- Last long link of a robot arm; carries the wrist in a fork. 100 a year, without steel moulds.
- Datum: where the roll axis meets the wrist's hinge axis; mm.
- Root: face 499 behind; shaft spigot 70 × 4, eight M6 on a 113 circle. Cables arrive through a 56 bore.
- Wrist: 100 wide along the hinge; swings right round within a 110 radius. More than 58 from the hinge it is round about the tool's axis: 96 across as far as 84 out, 72 as far as 90, 63 as far as 105.
- Hinge reducer: face 72 to one side, spigot 92, eight M4 on 102. Bearing pin: face 72 to the other, 40 diameter, four M4 on 52.
- Hinge motor, 60 square, 131 long: hangs inward from the reducer's face, 295 behind and 65.5 above. Its plate takes four M4, 29 apart along the line to the hinge and 75 across it.
- Cable connector on the pin's face: 210 behind, 48 above, two M4 30 apart.
- Zero gauge: with the wrist straight, its two pins enter a 3 mm hole in the wrist, 56.5 above the hinge and 43 toward the reducer, and one beside it in the fork. Both holes face up.
- Covers close both sides; their screws are yours to place.
- Stop loads: 670 N m bending at the root, 127 N m twist at the wrist.
- Light; dusty surroundings.

A hollow body with a motor inside and a fork in front is a casting. At 100 a year without steel moulds that means sand, in A356 for weight, round two cores, with 3 mm left on the machined faces.

Both sides are milled flat, 144 mm apart. Reducer, motor plate, bearing pin and covers all sit on these two faces, so the hinge line comes from few set-ups. Tooling holes under the covers and the pin's flange let screws hold the casting while a whole face is cut.

The cheeks are 19 mm thick and clear the wrist by 3 mm each side. Twist puts 127 / 0.125 = 1 kN in each; about 105 mm behind the hinge, in a 130 mm deep section, that is some 2 MPa. The slot ends 135 mm behind the hinge on the roll axis and slopes back toward the top, so the wrist turns right round.

Behind it the wall is about 6.5 to 8 mm round the motor's room. At the root, 670 N m loads the worst M6 with 4 × 670 / (8 × 0.113) = 3 kN.

The part in CadQuery (millimetres):

```python
"""Forearm. The origin lies on the roll axis, 795 behind the hinge axis. X runs forward, Y is the brief's "above", and Z runs along the hinge toward its reducer: UP and DOWN below mean along Z."""

import math
import cadquery as cq

FOREARM_LENGTH = 795
UP = (0, 0, 1)
DOWN = (0, 0, -1)
WEST = (-1, 0, 0)
NORTH = (0, 1, 0)
LEAD_IN = 0.5
OVER = 0.01
STOCK = 3  # on the machined faces of castings
PITCH = {4: 0.7, 6: 1}


def bored(way, points, profile):
    """Cutters turned from a closed outline of (radius, z), one at each point, with Z along way."""
    cutter = cq.Workplane("XZ").polyline(profile).close().revolve(360, (0, 0), (0, 1)).val()
    return cq.Compound.makeCompound([cutter.moved(cq.Location(cq.Plane(p, normal=way))) for p in points])


def drilled(way, points, d, depth, through=True):
    end = [(d / 2, -depth - OVER), (0, -depth - OVER)] if through else [(d / 2, -depth), (0, -depth - 0.182 * d)]
    return bored(way, points, [(0, OVER), (d / 2, OVER), *end])


def tapped(way, points, screw, depth, through=False):
    if through:
        return drilled(way, points, screw, depth)
    core, deep = round(screw - PITCH[screw] + 0.001, 1), depth + 3 * PITCH[screw]
    return bored(way, points, [(0, OVER), (screw / 2, OVER), (screw / 2, -depth), (core / 2, -depth), (core / 2, -deep), (0, -deep - 0.182 * core)])


def seat(way, point, d, depth):
    """A bore with a flat floor and a lead-in."""
    r = d / 2
    return bored(way, [point], [(0, OVER), (r + LEAD_IN + OVER, OVER), (r, -LEAD_IN), (r, -depth), (0, -depth)])


def ring(count, circle, start=0, x=0):
    turns = [math.radians(start + 360 * k / count) for k in range(count)]
    return [(x + circle / 2 * math.cos(t), circle / 2 * math.sin(t)) for t in turns]


def lifted(points, z):
    return [(p[0], p[1], z) for p in points]


def oblong(xs, ys, radius, z):
    """A rectangle with rounded corners at height z."""
    middle = cq.Location(cq.Vector(sum(xs) / 2, sum(ys) / 2, z))
    return cq.Sketch().rect(xs[1] - xs[0], ys[1] - ys[0]).vertices().fillet(radius).moved(middle)


def taper(*levels, at="XY"):
    """A drafted body through the levels."""
    return cq.Workplane(at).placeSketch(*levels).loft(ruled=True)


def section(x, y0, y1, z0, z1, n, slope):
    """The outline across X at x: y0 to y1 wide at height 0, z0 to z1 high. n: 2 an ellipse, 3 full, 6 nearly square. Both halves lean in from the middle by slope, the draft."""
    y, half, edges = (y0 + y1) / 2, (y1 - y0) / 2, []
    for high in (z1, z0):
        lean = min(slope * abs(high), 0.6 * half)
        turns = [k * math.pi / 400 for k in range(401)]
        rise = [abs(math.sin(t)) ** (2 / n) if 0 < k < 400 else 0 for k, t in enumerate(turns)]
        fine = [cq.Vector(x, y + (half - lean * r) * math.copysign(abs(math.cos(t)) ** (2 / n), math.cos(t)), high * r) for t, r in zip(turns, rise)]
        run = [0]
        for a, b in zip(fine, fine[1:]):
            run.append(run[-1] + (b - a).Length)
        points = [fine[0]]
        for k in range(1, 12):
            s = run[-1] * k / 12
            i = sum(length <= s for length in run) - 1
            points.append(fine[i] + (fine[i + 1] - fine[i]) * ((s - run[i]) / (run[i + 1] - run[i])))
        points.append(fine[-1])
        ways = [cq.Vector(0, -lean, way * high).normalized() * (run[-1] / 12) for way in (1, -1)]
        edges.append(cq.Edge.makeSpline(points, ways, parameters=list(range(13)), scale=False))
    return cq.Wire.assembleEdges(edges)


def rounded(s, depth):
    """Rows that close the front end s over depth: a barrel about Z, which narrows at its tip, for draft."""
    x, y0, y1, z0, z1, n = s
    y, out = (y0 + y1) / 2, []
    for f in (1, 0.99, 0.97, 0.93, 0.87, 0.8, 0.7, 0.6, 0.5, 0.4, 0.3, 0.2, 0.12):
        fz = 1 - (1 - f) ** 4 * 1.3
        out.append((x - depth * (1 - math.sqrt(1 - f * f)), y + (y0 - y) * f, y + (y1 - y) * f, z0 * fz, z1 * fz, n))
    return out


def even(rows):
    """Rows at even steps, on curves that pass through the given ones and never overshoot them: a loft through uneven sections bulges."""
    steps = [math.hypot(b[0] - a[0], max(abs(v - u) for u, v in zip(a[1:5], b[1:5]))) for a, b in zip(rows, rows[1:])]
    rates = [[(v - u) / h for u, v in zip(a, b)] for a, b, h in zip(rows, rows[1:], steps)]
    slopes = [rates[0], *([2 * p * q / (p + q) if p * q > 0 else 0 for p, q in zip(a, b)] for a, b in zip(rates, rates[1:])), rates[-1]]
    out, count = [], min(max(round(sum(steps) / 15), 20), 40)
    for i in range(count):
        s, k = i * sum(steps) / (count - 1), 0
        while k < len(steps) - 1 and s > steps[k]:
            s, k = s - steps[k], k + 1
        t, h = s / steps[k], steps[k]
        out.append([(1 + 2 * t) * (1 - t) ** 2 * a + t * (1 - t) ** 2 * h * p + t * t * (3 - 2 * t) * b + t * t * (t - 1) * h * q for a, b, p, q in zip(rows[k], rows[k + 1], slopes[k], slopes[k + 1])])
    return out


def body(rows, end, wall=0.0, past=1.0, draft=1.5):
    """A smooth solid along X through rows (x, y0, y1, z0, z1, n), closed over the depth end inside the last x.
    With wall: the room inside, which runs past the open end."""
    if wall:
        near = [(rows[max(k - 1, 0)], rows[min(k + 1, len(rows) - 1)]) for k in range(len(rows))]
        rows = [(r[0], *(r[i] + wall * math.hypot(1, (b[i] - a[i]) / (b[0] - a[0])) * (1 if i % 2 else -1) for i in range(1, 5)), r[5]) for r, (a, b) in zip(rows, near)]
        rows[0] = (rows[0][0] - past, *rows[0][1:])
    tip = (rows[-1][0] - wall, *rows[-1][1:])
    rows = even(rows[:-1] + rounded(tip, end - wall))
    near = [(rows[max(k - 1, 0)], rows[min(k + 1, len(rows) - 1)]) for k in range(len(rows))]
    steep = [min(math.hypot(1, max(abs(b[1] - a[1]), abs(b[2] - a[2])) / (b[0] - a[0])), 4) for a, b in near]
    return cq.Workplane(obj=cq.Solid.makeLoft([section(*r, math.tan(math.radians(draft)) * s) for r, s in zip(rows, steep)]))


WAVE_SPIGOT = 92
J5_CENTRES = 302.5
MOTOR_PLATE_BOLTS = [(x, y) for x in (-14.5, 14.5) for y in (-37.5, 37.5)]
FOREARM_ROOT = 296
FOREARM_SIDE = 72
FORK = 53
SHAFT_SPIGOT = 70
SHAFT_BORE = 56
FOREARM_ROWS = [
    (FOREARM_ROOT - STOCK, -66, 66, -66, 66, 2.1), (316, -64, 84, -82, 86, 2.9), (342, -46, 114, -94, 102, 4.5), (385, -22, 122, -96, 108, 5), (450, -8, 123, -96, 112, 5.5),
    (560, -6, 113, -96, 112, 5.5), (650, -24, 97, -96, 112, 5.5), (720, -56, 82, -97, 113, 5.5), (790, -74, 74, -98, 113, 5.5), (869, -74, 74, -98, 113, 5.5)]
FOREARM_END = 74
SLOT_TIP, SLOT_SLOPE = 660, 0.65  # on the axis; it opens backward toward the top
J5_MOTOR_ANGLE = 167.5
J5_WAY = (math.cos(math.radians(J5_MOTOR_ANGLE)), math.sin(math.radians(J5_MOTOR_ANGLE)), 0)
J5_MOTOR_FRAME = cq.Plane((FOREARM_LENGTH + J5_CENTRES * J5_WAY[0], J5_CENTRES * J5_WAY[1], FOREARM_SIDE), J5_WAY, UP)
COVER_BOLTS = [(372, -8), (372, 100), (444, 10), (444, 105), (600, 2), (604, 92), (728, -43), (728, 65)]
TRUNNION = 40
FAR_WINDOW = ((392, 545), (30, 82), 14)
TOOLING = {UP: [(352, 15), (565, 84), (FOREARM_LENGTH + 27, 0)], DOWN: [(352, 66), (562, 22), (FOREARM_LENGTH, 0)]}
TOOLING_HOLES = [drilled((0, 0, s * way[2]), lifted(points, s * way[2] * FOREARM_SIDE), d, FOREARM_SIDE - FORK + 4) for way, points in TOOLING.items() for s, d in ((1, 14), (-1, 6.6))]
FORK_PAD = ((772, 802), 78.5)  # on the edge of each cheek
# One of a pair across a joint: with the joint at zero, a two-pin gauge enters both
FORK_ZERO = drilled(NORTH, [(FOREARM_LENGTH, FORK_PAD[1] - 1.5, 62)], 3, 6, False)
WRIST_PLUG_AT = (585, 48)  # the cable connector on the pin's face, under that side's cover
FOREARM_CUTS = [
    seat(UP, (FOREARM_LENGTH, 0, FOREARM_SIDE), WAVE_SPIGOT, FOREARM_SIDE - FORK + 1),
    tapped(UP, lifted(ring(8, 102, J5_MOTOR_ANGLE - 22.5, FOREARM_LENGTH), FOREARM_SIDE), 4, 11),
    tapped(UP, [J5_MOTOR_FRAME.toWorldCoords(p) for p in MOTOR_PLATE_BOLTS], 4, 9, True),
    *(tapped((0, 0, s), lifted(COVER_BOLTS[:5], s * FOREARM_SIDE), 4, 22, True) for s in (1, -1)),
    *(tapped((0, 0, s), lifted(COVER_BOLTS[5:], s * FOREARM_SIDE), 4, 10) for s in (1, -1)),
    seat(DOWN, (FOREARM_LENGTH, 0, -FOREARM_SIDE), TRUNNION, FOREARM_SIDE - FORK + 1),
    tapped(DOWN, lifted(ring(4, 52, 45, FOREARM_LENGTH), -FOREARM_SIDE), 4, 10),
    tapped(DOWN, [(WRIST_PLUG_AT[0], WRIST_PLUG_AT[1] + y, -FOREARM_SIDE) for y in (-15, 15)], 4, 9, True),
    seat(WEST, (FOREARM_ROOT, 0, 0), SHAFT_SPIGOT, 5),
    tapped(WEST, [(FOREARM_ROOT, y, z) for y, z in ring(8, 113, 22.5)], 6, 13),
]


def fork_slot(low=-30, high=140):
    """The wrist swings right round in it. Below low its end is plumb, which blunts the lip."""
    tip = SLOT_TIP - SLOT_SLOPE * low
    plan = (
        cq.Workplane("XZ", origin=(tip, low, 0))
        .moveTo(FORK, FORK)
        .threePointArc((0, 0), (FORK, -FORK))
        .lineTo(400, -FORK)
        .lineTo(400, FORK)
        .close()
    )
    face = cq.Face.makeFromWires(plan.val())
    sloped = cq.Solid.extrudeLinear(face, cq.Vector(-SLOT_SLOPE * (high - low), high - low, 0))
    return plan.extrude(70).union(cq.Workplane(obj=sloped))


def forearm_skin():
    (x0, x1), y = FORK_PAD
    pad = taper(*(oblong((x0 + less, x1 - less), (50, y - less), 4, z) for z, less in ((-80, 2.2), (0, 0), (80, 2.2))))
    block = cq.Workplane(origin=(FOREARM_ROOT, 0, 0)).box(900 - FOREARM_ROOT, 400, 2 * FOREARM_SIDE, centered=(False, True, True))
    return body(FOREARM_ROWS, FOREARM_END).union(pad).intersect(block)


def forearm_core():
    """The motor's room, with the cables' bore at the root and a window in each side."""
    end = SLOT_TIP - 10
    room = (
        cq.Workplane()
        .polyline([(FOREARM_ROOT + 22, -100), (end + 100 * SLOT_SLOPE, -100), (end - 150 * SLOT_SLOPE, 150), (FOREARM_ROOT + 22, 150)])
        .close()
        .extrude(FOREARM_SIDE - 8, both=True)
    )
    bore = cq.Workplane("YZ", origin=(FOREARM_ROOT - 35, 0, 0)).circle(SHAFT_BORE / 2).extrude(65)
    motor_window = taper(oblong((-35, 35), (-32.5, 32.5), 7, -12), oblong((-34, 34), (-31.5, 31.5), 7, 25), at=J5_MOTOR_FRAME)
    (x0, x1), (y0, y1), r = FAR_WINDOW
    far_window = taper(oblong((x0 + 1, x1 - 1), (y0 + 1, y1 - 1), r, -FOREARM_SIDE - 25), oblong(*FAR_WINDOW, 12 - FOREARM_SIDE))
    return body(FOREARM_ROWS, FOREARM_END, 6.5).intersect(room).union(bore).union(motor_window).union(far_window)


forearm = forearm_skin().cut(fork_slot()).cut(forearm_core())
for holes in (*TOOLING_HOLES, *FOREARM_CUTS, FORK_ZERO):
    forearm = forearm.cut(holes)

result = forearm
```
